- Hangs a camera gimbal or sensor of up to 4.45 kg under a drone; 100 a year, outdoors.
- Datum: the plate's centre; y to the tail, mm.
- It rests on four silicone rings, 20 outside and 14 bore, at (±55, ±44). A flanged rubber bush with a 12 mm neck sits in the plate at each ring, round a fixed 8 mm stem.
- The gimbal is held by four M3 screws from below, on a 45 mm square. Its lead needs a 20 mm passage in the middle.
- A landing at 1 m/s drives the plate onto four stops inside the rings, with about 1.1 kN in all.
- Leg sockets stand beyond x = ±60 for y from -1 to 25. The plate sways and must not touch them.
- Low mass matters.

The landing decides this plate, not the 45 N of hanging weight. With 550 N on each side, stops at x = ±55 and screws at ±22.5, the middle bends with 550 N × 0.0325 m = 17.9 N m. Across the centre hole, 76 mm of 3 mm plate remains, which gives 157 MPa. The plate bends the other way too: with stops at y = ±44, 550 N × 0.0215 m = 11.8 N m meets 52 mm of plate at the waist, which gives 152 MPa. At the hole's edge the first stress rises about 1.5 times, to 236 MPa, and the second adds some 20. That makes about 255 MPa, over the 240 at which 6061-T6 yields: the edge may yield a little, though both sections hold. So this spot is to be tested with the full payload at 1 m/s before the plate is released, and before anything is thinned.

It is laser-cut 6061, anodised. Eyes 22 mm across cover the rings and have 12 mm holes for the bushes. Between them the long sides draw in to a waist 76 mm wide, which passes the leg sockets and saves mass. The ends stay almost straight, 100 mm apart, because the section that bends most runs between them.

Clinch nuts in 4.2 mm holes take the gimbal's screws, since 3 mm of soft thread would wear with frequent changes. The lead passes through a 24 mm hole.

CAD program (CadQuery, mm):

```python
"""Payload plate. Takes a camera gimbal by four M3 from below, into clinch nuts on a 45 mm square"""

import math
import cadquery as cq

WEBS = {  # upright sheets in the drone's frame: distance from the centre, half length, and places along it of holes, lower tabs and upper tabs. Only the inner ones' 55 counts here: the rings lie under them
    "inner": (55, 106, (-88, -66, -22, 0, 22, 66, 88), (-92, -26, 12, 30, 92), (-92, -54, 12, 54, 92)),
    "outer": (81.5, 67, (-50, -28, 44), (-58, -26, 12, 38, 58), (-58, 12, 38, 58)),
    "end": (106.5, 72, (-40, -14, 14, 40), (-62, -27, 27, 62), (-62, -40, 40, 62))}
PAYLOAD_POSTS = (2 * WEBS["inner"][0], 88)
PAYLOAD_T = 3
PAYLOAD_WAIST = (36, 50)
PAYLOAD_LEAD_D = 24
PAYLOAD_BOLTS = 45
CLINCH_HOLE = 4.2
BUSH_NECK = 12
HANGER_FLANGE = (22, 2)


def grid(width, length, centre=(0, 0)):
    return [(centre[0] + sx * width / 2, centre[1] + sy * length / 2) for sx in (1, -1) for sy in (1, -1)]


PAYLOAD_POINTS = grid(*PAYLOAD_POSTS)
CAMERA_POINTS = grid(PAYLOAD_BOLTS, PAYLOAD_BOLTS)

eye, corner = HANGER_FLANGE[0] / 2, PAYLOAD_POINTS[0]
flank_side, end_side = (PAYLOAD_WAIST[0], 0), (0, PAYLOAD_WAIST[1])
tangents = []
for waist, turn in ((flank_side, 1), (end_side, -1)):
    angle = math.atan2(waist[1] - corner[1], waist[0] - corner[0]) + turn * math.acos(eye / math.dist(waist, corner))
    tangents.append((corner[0] + eye * math.cos(angle), corner[1] + eye * math.sin(angle)))

plate = (
    cq.Workplane("XY")
    .lineTo(*flank_side)
    .lineTo(*tangents[0])
    .tangentArcPoint(tangents[1], relative=False)
    .lineTo(*end_side)
    .close()
    .extrude(PAYLOAD_T)
    .mirror("YZ", union=True)
    .mirror("XZ", union=True)
)
plate = plate.edges("|Z").filter(lambda e: abs(e.Center().x * e.Center().y) < 0.01).fillet(8)
plate = (
    plate
    .faces(">Z").workplane(origin=(0, 0, PAYLOAD_T)).hole(PAYLOAD_LEAD_D)
    .faces(">Z").workplane(origin=(0, 0, PAYLOAD_T)).pushPoints(PAYLOAD_POINTS).hole(BUSH_NECK)
    .faces(">Z").workplane(origin=(0, 0, PAYLOAD_T)).pushPoints(CAMERA_POINTS).hole(CLINCH_HOLE)
)

result = plate
```
